The forearm of a heavy robot is fixed at the elbow and carries a rolling wrist. Concentric drive shafts run through it. Datum: elbow axis; z along the forearm, in mm.

- Elbow housing: face at z 239, 200 bore, twelve M12 on 250, screwed from the front. A 10 dowel stands 12 proud on the same circle, 15° from the top, on the right as seen from the elbow.
- Roll reducer at z 1,008: 236 flange, 190 spigot 33 deep, sixteen M8 on 216. Its gears, 165 across, reach back to z 960, and their shafts' ends to z 956.
- Outer shaft, up to 60 in diameter. Bearings: 90 outside at z 231 to 249, and 85 outside at z 921 to 934. Seals, 80 outside: z 252 to 260 and 911 to 919.
- Grease in front of the front seal and behind the rear one; dry between. The front room needs filling and draining.
- Load at z 1,280: 2,750 N down and 1,360 N m, in bending or twist.
- Roll zero: set with a two-pin gauge, one 5 mm pin of which goes in on top at z 997.
- Weld spatter outside.
- Quantity: 10,000 a year.

Bending and twist come from any side as the wrist rolls, so a round tube suits the load and leaves the middle free for the shafts. It is ductile iron, sand-cast lying round a core and turned at both ends.

The tube is 154 mm across with an 11 mm wall. At z 380 it carries 2,750 × 0.90 + 1,360 = 3,840 N m on 165 cm³, or 23 MPa. A 280 mm flange, 23 mm thick, spreads this to the twelve screws; it is faced under their heads. In front the tube swells into a 240 mm bell for the reducer.

The rear bearing sits in the 200 mm spigot. The front one needs a bulkhead, from z 905 to 934, bored 70 mm for the shaft. Each end has bearing and seal seats in line, so the space between the seals stays dry.

Two plugs on opposite sides of the bell fill and drain the front grease room. Three flat pads along the top of the tube have two M8 threads each.

The part in CadQuery (millimetres):

```python
"""Forearm; the origin lies on the tube's middle line, 225 above the elbow axis, and x is up."""

import math
import cadquery as cq

STOCK = 3  # on cast faces that are machined
PRESS = 0.01  # a bearing ring; with the shaft's fit it takes 0.016 of the radial clearance, so both bearings are C3
SLIP = 0.03  # a dowel in its second hole
LEAD_IN = 0.8
EDGE_BREAK = 0.5  # round the machined faces that a hand meets
PITCH = {8: 1.25}
CLEAR = {12: 13.5}
GREASE_PITCH = {12: 1.5}  # DIN 906 plugs and DIN 71412 nipples
DOWELS = {10: 24}  # ISO 8734, by diameter: length
GAUGE_PIN = 5
ROLL_SPIGOT, ROLL_CASE_SCREW, ROLL_CASE_CIRCLE = 190, 8, 216
GEARBOX_X = (130, 239)
GEARBOX_BORE = 200
TUBE_R, TUBE_WALL, FOREARM_FLANGE, FOREARM_FLANGE_T, BELL_R, BELL_END = 77, 11, 140, 23, 120, 1008
FOREARM_PADS = (430, 575, 720)
ROLL_BEARING_Z, ROLL_FRONT_Z = 231, 921
ROLL_SEALS_Z, BULKHEAD_Z, BULKHEAD_BORE = (252, 911), (905, 934), 70  # the tube between the seals is dry


def polar(radius, angle):
    return radius * math.cos(math.radians(angle)), radius * math.sin(math.radians(angle))


def outline(points):
    """A sketch through points (a, b) or (a, b, corner radius)."""
    sketch = cq.Sketch().polygon([p[:2] for p in (*points, points[0])])
    for a, b, radius in (p for p in points if len(p) == 3):
        sketch = sketch.reset().vertices(cq.selectors.NearestToPointSelector((a, b, 0))).fillet(radius)
    return sketch.reset()


def spun(points):
    """A body of revolution through points (r, z) about the z axis."""
    return cq.Workplane("XZ").placeSketch(outline(points)).revolve(360, (0, 0, 0), (0, 1, 0))


def piloted(d):
    """A spigot, with play for a milled pilot bore of that size."""
    return d - round(d / 1800, 2)


def fit_bore(d, top, floor):
    """A bore from top to floor, with a lead-in at the top."""
    lead = math.copysign(LEAD_IN, floor - top)
    return spun([(0, floor), (d / 2, floor), (d / 2, top + lead), (d / 2 + LEAD_IN, top), (0, top)])


def drill(plane, points, d, depth, core, extra=0):
    """Holes against the plane's normal; the drill of diameter core goes deeper by extra."""
    step = [(core / 2, -depth - extra)] if extra else []
    tool = spun([(0, 0.5), (d / 2, 0.5), (d / 2, -depth), (core / 2, -depth), *step, (0, -depth - extra - 0.3 * core)]).val()
    return cq.Workplane(plane).pushPoints(points).eachpoint(lambda loc: tool.moved(loc), True)


def tapped(plane, points, d, depth, pitch):
    return drill(plane, points, d, depth, round(d - pitch + 0.01, 1), 2 * pitch)


def reamed(plane, points, d, depth):
    return drill(plane, points, d, depth, round(d) - 0.2)


def outward(radius, angle, z):
    """A plane that faces away from the tube's middle line, with its x axis along the tube."""
    return cq.Plane(origin=(*polar(radius, angle), z), xDir=(0, 0, 1), normal=(*polar(1, angle), 0))


FLANGE_FRONT, FLANGE_LAND = GEARBOX_X[1] + FOREARM_FLANGE_T, 114  # it is faced for the screws from that radius out

# the casting's skin
rear, cast_spigot = GEARBOX_X[1] - STOCK, GEARBOX_BORE / 2 + STOCK
forearm = spun([
    (0, ROLL_BEARING_Z - STOCK), (cast_spigot, ROLL_BEARING_Z - STOCK), (cast_spigot, rear), (FOREARM_FLANGE, rear),
    (FOREARM_FLANGE, FLANGE_FRONT + STOCK), (109, FLANGE_FRONT + STOCK, 4), (TUBE_R + 4, 296, 40), (TUBE_R, 380, 200), (TUBE_R, 896, 50),
    (BELL_R - 3, 954, 25), (BELL_R - 3, 980), (BELL_R, 984, 3), (BELL_R, BELL_END + STOCK), (0, BELL_END + STOCK),
]).rotate((0, 0, 0), (0, 0, 1), 180)

for z in FOREARM_PADS:
    pad = (
        cq.Workplane("YZ", origin=(55, 0, z))
        .placeSketch(cq.Sketch().rect(76, 50).vertices().fillet(12).reset())
        .extrude(TUBE_R + 5 - 55, taper=8)
        .faces(">X").edges().fillet(2)
    )
    foot = cq.selectors.BoxSelector((60, -40, z - 27), (TUBE_R + 2, 40, z + 27), boundingbox=True)
    forearm = forearm.union(pad).edges(foot).fillet(2)

# the room inside
inside, mouth = TUBE_R - TUBE_WALL, ROLL_SPIGOT / 2 - STOCK
way, (rear, front) = BULKHEAD_BORE / 2, BULKHEAD_Z
forearm = forearm.cut(spun([
    (0, 200), (way, 200), (way, 266), (inside, 277, 10), (inside, rear - 6, 10), (way, rear), (way, front),
    (54, front, 3), (56, front - 12, 4), (72, front - 12, 4), (mouth, 948, 16), (mouth, 1040), (0, 1040),
]))

# the stock that is faced off the cast flange, under its screws' heads
forearm = forearm.cut(
    cq.Workplane("XY", origin=(0, 0, FLANGE_FRONT)).circle(FOREARM_FLANGE + 1).circle(FLANGE_LAND).extrude(STOCK + 1)
)

spigot = piloted(GEARBOX_BORE) / 2
forearm = forearm.cut(spun([
    (spigot - 1.5, ROLL_BEARING_Z - 1), (spigot, ROLL_BEARING_Z + 0.5), (spigot, GEARBOX_X[1]),
    (150, GEARBOX_X[1]), (150, ROLL_BEARING_Z - 1),
]))

# reducer face and spigot end
forearm = forearm.cut(cq.Workplane("XY", origin=(0, 0, BELL_END)).circle(BELL_R + 2).extrude(STOCK + 1))
forearm = forearm.cut(cq.Workplane("XY", origin=(0, 0, ROLL_BEARING_Z)).circle(GEARBOX_BORE / 2 + 5).extrude(-STOCK - 1))

for d, top, floor in (
    (ROLL_SPIGOT, BELL_END, BELL_END - 35),  # reducer pilot
    (90 - PRESS, ROLL_BEARING_Z, ROLL_BEARING_Z + 18),  # bearing seat
    (80, ROLL_BEARING_Z + 18, ROLL_SEALS_Z[0] + 8),  # seal seat
    (85 - PRESS, BULKHEAD_Z[1], ROLL_FRONT_Z),  # front bearing seat
    (80, ROLL_FRONT_Z, ROLL_SEALS_Z[1]),  # front seal seat
):
    forearm = forearm.cut(fit_bore(d, top, floor))

# broken edges of the flange and the reducer face
forearm = forearm.edges("%CIRCLE").filter(lambda e: abs(e.radius() - FOREARM_FLANGE) < 0.01).chamfer(EDGE_BREAK)
forearm = (
    forearm.faces(">Z").edges("%CIRCLE").filter(lambda e: abs(e.radius() - BELL_R) < 0.01).chamfer(EDGE_BREAK)
)

flange_rear = cq.Plane(origin=(0, 0, GEARBOX_X[1]), xDir=(1, 0, 0), normal=(0, 0, -1))
reducer_face = cq.Plane(origin=(0, 0, BELL_END), xDir=(1, 0, 0), normal=(0, 0, 1))
holes = [
    # flange
    cq.Workplane("XY", origin=(0, 0, GEARBOX_X[1])).polarArray(125, 0, 360, 12).circle(CLEAR[12] / 2).extrude(FOREARM_FLANGE_T + 1),
    # reducer
    tapped(reducer_face, [polar(ROLL_CASE_CIRCLE / 2, 11.25 + 22.5 * k) for k in range(16)], ROLL_CASE_SCREW, 21, PITCH[8]),
    # pads
    tapped(outward(TUBE_R + 5, 0, 0), [(z, y) for z in FOREARM_PADS for y in (-22, 22)], 8, 10, PITCH[8]),
    # grease inlet and outlet
    tapped(outward(BELL_R - 3, 135, 966), [(0, 0)], 12, 30, GREASE_PITCH[12]),
    tapped(outward(BELL_R - 3, -45, 966), [(0, 0)], 12, 30, GREASE_PITCH[12]),
    # dowel; the plane's y axis points along -y
    reamed(flange_rear, [polar(125, -15)], 10 + SLIP, DOWELS[10] / 2 + 1),
    # zero
    reamed(outward(BELL_R, 0, BELL_END - 11), [(0, 0)], GAUGE_PIN, 6),
]
for tools in holes:
    forearm = forearm.cut(tools)

result = forearm
```
